A measuring instrument's coil turns on two fine points, one at each end. This is one of them; 40,000 a year are needed. Heights are from the end face of the aluminium hub that holds it.

- Hub: hole 0.6 mm across and 1.8 mm deep, closed round the part by swaging.
- Bearing: sapphire cup with an 80° cone, its mouth at 0.55 mm and its apex at 1.0 mm.
- Total end play of the coil 0.05 mm, shared between the two ends.
- The coil weighs 0.37 g. Full-scale torque is 2.2 µN·m, and friction may take no more than 1% of it.
- Must keep its point for years of indoor use, without oil.

Friction torque grows with the radius of the point, so the point must be tiny and stay so. That calls for tool steel O1, hardened to 60 HRC.

The part is 0.6 mm in diameter and 2.75 mm long: 1.8 mm in the hub and 0.95 mm standing out. The tip then sits 0.05 mm short of the cup's apex, and with its rounding has about 0.025 mm of play at each end.

A 60° cone in the 80° cup leaves 10° clear on every side, so only the tip touches. Its nose has a radius of 0.02 mm. Friction is about 0.15 × 3.6 mN × 0.02 mm = 0.011 µN·m, or 0.5% of full-scale torque.

It is turned and parted from wire, hardened, then ground on the shank for the hub. Barrel polishing rounds the tip, since a sharp one would crush.

CAD program (CadQuery, mm):

```python
"""Pivot, point up. z = 0 is its inner end, 1.8 mm below the hub's end face; PIVOT_TIP is measured from the coil's centre. The nose is drawn flat for simplicity; on the part it is polished to a ball."""

from math import radians, tan
import cadquery as cq

FORMER = 12
WINDING_T = 0.3
STEP_TOP = 1.1
HUB_H = 1.75
PIVOT_D, PIVOT_DEEP, PIVOT_TIP, PIVOT_CONE, PIVOT_NOSE = 0.6, 1.8, 10.1, 60, 0.02  # the hub is swaged round the pivot
COIL_END = FORMER / 2 + WINDING_T
CROSS_Z = COIL_END + STEP_TOP
HUB_TOP = CROSS_Z + HUB_H
PIVOT_L = PIVOT_TIP - HUB_TOP + PIVOT_DEEP


def pivot_profile():
    return [(PIVOT_D / 2, 0), (PIVOT_D / 2, PIVOT_L - (PIVOT_D / 2 - PIVOT_NOSE) / tan(radians(PIVOT_CONE / 2))), (PIVOT_NOSE, PIVOT_L)]


points = [(0, 0), *pivot_profile(), (0, PIVOT_L)]

result = cq.Workplane("XZ").polyline(points).close().revolve(360, (0, 0), (0, 1))
```
